A trolley's battery is changed from below, and comes down together with the cover that closes its hatch. Measure from the hatch's centre, x across and y along the trolley.

1. Close a hatch of 224 × 77 mm in the underside of a 3 mm pan.
2. Use the pan's four M3 threads at (±80, ±45.5) mm.
3. Support a 1.25 kg battery, 180 × 70 mm, on the upper face.
4. Hold the battery's strap, which has M4 threads at (±102.5, 0) mm, from below.
5. Stay within x ±116 mm, clear of moving arms and their screws, and within 6 mm below the pan, screw heads included.
6. Serve in dry rooms and stand repeated opening; 300 a year.

A flat plate does everything asked, so there are no bends. It is laser cut from 1.5 mm DC01 and zinc plated. The battery's 12 N, taken over the 160 mm between screws, bends it by only about 0.1 mm.

The outline is 230 × 104 mm. It overlaps the hatch by 3 mm at the ends, where no screws go, and by 13.5 mm along the sides, where the M3 screws sit 6.5 mm in from the edge. At ±115 mm it also stays clear of the arms and their screws.

The four pan screws get 3.4 mm holes and the two strap screws 4.5 mm holes. The strap's screws lie inside the hatch, so battery and strap stay on the cover when only the outer four are undone. Corners are rounded to 5 mm for the hand.

The part in FreeCAD (millimetres):

```python
"""Service cover."""

import FreeCAD as App
import Part
from FreeCAD import Vector

M3_CLEAR = 3.4
M4_CLEAR = 4.5
STRAP_SCREW = 102.5
COVER = (230, 104)
COVER_T = 1.5
COVER_SCREWS = (160, 91)
CORNER_R = 5
SIDES = (-1, 1)

lid = Part.makeBox(COVER[0], COVER[1], COVER_T, Vector(-COVER[0] / 2, -COVER[1] / 2, 0))
corners = [
    e for e in lid.Edges
    if abs(e.Vertexes[0].Z - e.Vertexes[-1].Z) > COVER_T / 2
]
lid = lid.makeFillet(CORNER_R, corners)

holes = [
    Part.makeCylinder(
        M3_CLEAR / 2,
        COVER_T + 2,
        Vector(sx * COVER_SCREWS[0] / 2, sy * COVER_SCREWS[1] / 2, -1),
    )
    for sx in SIDES
    for sy in SIDES
]
holes += [
    Part.makeCylinder(M4_CLEAR / 2, COVER_T + 2, Vector(s * STRAP_SCREW, 0, -1))
    for s in SIDES
]

result = lid.cut(holes)
Part.show(result)
```
